In a robot joint, this housing carries the motor's stator and the rotor's front bearing, and closes the gear from behind. Datum: the gear's rear face, z = 0; the motor lies toward −z. Sizes in mm.

- Gear ring: 110 outside, 90 bore, 2.5 deep. From z 3 on the gear turns; its hub, 38.6 across, reaches back to the bearing. Sixteen M5 screws on a 100 circle, the first at 11.25°, clamp it and reach 10 into the housing. A 4 dowel at 0° reaches 5 in.
- Bearing 35×47×7, from z −7.5 to −0.5, free to slide, with a 1 thick spring washer on its gear side.
- Stator: 80 across, 20 long, front at z −12.5, bonded; its windings stand out 4 at each end.
- End bell: meets the housing at z −39.5 with an 80 spigot, 2 long. Four M4 screws on an 87 circle, from 22.5°, reach 9 in.
- Bearing and stator seats run true to the gear within 0.03.
- Gear torque peaks at 430 N m. The stator must shed heat.
- The housing goes into its casting through a bore of 111. Needed: 300 a year.

Everything here is round and must run true, so I turn it from 6061-T6, which also leads the stator's heat outward. A spigot 90 mm across and 2 mm long centres the housing in the gear ring.

The bearing's seat is 47 mm across and 8 mm deep, for 7 mm of bearing and 1 mm of spring. A lip of 43 mm bore stops the spring on the gear side. The stator slides into an 80 mm bore up to a shoulder, with 5 mm beyond it for the windings.

The screws must clamp the gear ring by friction: 430 N m at 50 mm radius and 0.15 needs 57 kN, or 3.6 kN a screw. In aluminium I give M5 two diameters of thread. That makes the front flange 16.6 mm long at 110 mm across. Behind it the shell drops to 94 mm, a 7 mm wall that still takes the M4 threads.

The part in FreeCAD (millimetres):

```python
"""Motor housing 32. Here z = 0 is the joint's mounting face, so the gear's rear face, the brief's datum, lies at z = -25."""

import math
import FreeCAD as App
import Part
from FreeCAD import Vector

EDGE = 0.5  # lead-in on spigots and bores
PILOT_PLAY = 0.01
PITCH = {3: 0.5, 4: 0.7, 5: 0.8, 6: 1, 8: 1.25, 10: 1.5}
SPIGOT, WINDING, BELL_T = 2, 4, 9

gear = (110, 44, 14, 90)  # strain wave set: outside, length, spline's width, pilot
flange = (126, 19)  # gear housing's flange: outside, thickness
motor = (80, 20)  # frameless motor: outside, stack
shell = 94  # motor housing's outside
ball = (35, 47, 7)  # rotor bearings: bore, outside, width
dowel = (4, 10, 24)  # diameter, length, length through the spline

# Cap screws on a circle: circle, count, d, length, start
tie = (100, 16, 5, 45, 11.25)  # gear housing, circular spline and motor housing
bell = (87, 4, 4, 16, 22.5)

tie_grip = 2 * tie[2]
gear_back = flange[1] - gear[1]
motor_front = gear_back - 0.5 - ball[2]
motor_step = gear_back - tie_grip - 4.5 * PITCH[tie[2]] - 3
motor_back = motor_front - motor[1] - 2 * (WINDING + 1)


def circle(d, z, count, start, down=False):
    """Places on a bolt circle, facing up or down."""
    seat = App.Placement(Vector(d / 2, 0, z), App.Rotation(Vector(1, 0, 0), 180 if down else 0))
    return [App.Placement(Vector(), App.Rotation(Vector(0, 0, 1), start + 360 * k / count)) * seat for k in range(count)]


def broken(points, edge=EDGE):
    """A turned section (radius, z) with its outside corners chamfered."""
    points = [Vector(x, y, 0) for x, y in points]
    hand = sum(a.cross(b).z for a, b in zip(points, points[1:] + points[:1]))
    out = []
    for a, b, c in zip(points[-1:] + points[:-1], points, points[1:] + points[:1]):
        u, v = (b - a).normalize(), (c - b).normalize()
        if abs(u.dot(v)) < 0.01 and u.cross(v).z * hand > 0 and min((b - a).Length, (c - b).Length) > 2.9 * edge:
            out += [b - u * edge, b + v * edge]
        else:
            out.append(b)
    return [(p.x, p.y) for p in out]


def turned(points):
    wire = Part.makePolygon([Vector(r, 0, z) for r, z in points + points[:1]])
    return Part.Face(wire).revolve(Vector(0, 0, 0), Vector(0, 0, 1), 360)


def blind_hole(d, depth, drill, drill_depth, places):
    """Like holes; each place lies at a mouth and its z points out of the work."""
    r, core = d / 2, drill / 2
    shape = turned([(0, 0), (r, 0), (r, -depth), (core, -depth), (core, -drill_depth),
                    (0, -drill_depth - core * math.tan(math.radians(20)))])
    return [shape.transformed(p.toMatrix()) for p in places]


def tap(d, depth, places):
    return blind_hole(d, depth, d - PITCH[d], depth + 2.5 * PITCH[d], places)


def ream(d, depth, places):
    return blind_hole(d, depth, d - 0.2, depth + 1, places)


def tap_depth(d, grip):
    return grip + 2 * PITCH[d]


def motor_housing_section():
    front, back, seat, stator = gear_back, motor_back - SPIGOT, ball[1] / 2, motor[0] / 2
    step, shoulder, pilot = motor_step, motor_front - WINDING - 1, (gear[3] - PILOT_PLAY) / 2
    return broken([(stator, back), (shell / 2, back), (shell / 2, step), (gear[0] / 2, step), (gear[0] / 2, front), (pilot, front), (pilot, front + SPIGOT), (seat - 2, front + SPIGOT),
                   (seat - 2, front + 0.5), (seat, front + 0.5), (seat, motor_front), (stator - 1.5, motor_front), (stator - 1.5, shoulder), (stator, shoulder)])


def motor_housing_holes():
    d, count, screw, length, start = tie
    holes = tap(screw, tap_depth(screw, tie_grip), circle(d, gear_back, count, start))
    # Between two screws, so that the joint goes together one way only.
    spline_dowel_depth = (dowel[2] - gear[2]) / 2
    holes += ream(dowel[0], spline_dowel_depth, circle(d, gear_back, 1, start - 180 / count))
    d, count, screw, length, start = bell
    holes += tap(screw, tap_depth(screw, length - BELL_T + SPIGOT), circle(d, motor_back - SPIGOT, count, start, True))
    return holes


def make_motor_housing():
    return turned(motor_housing_section()).cut(motor_housing_holes())


result = make_motor_housing()
Part.show(result)
```
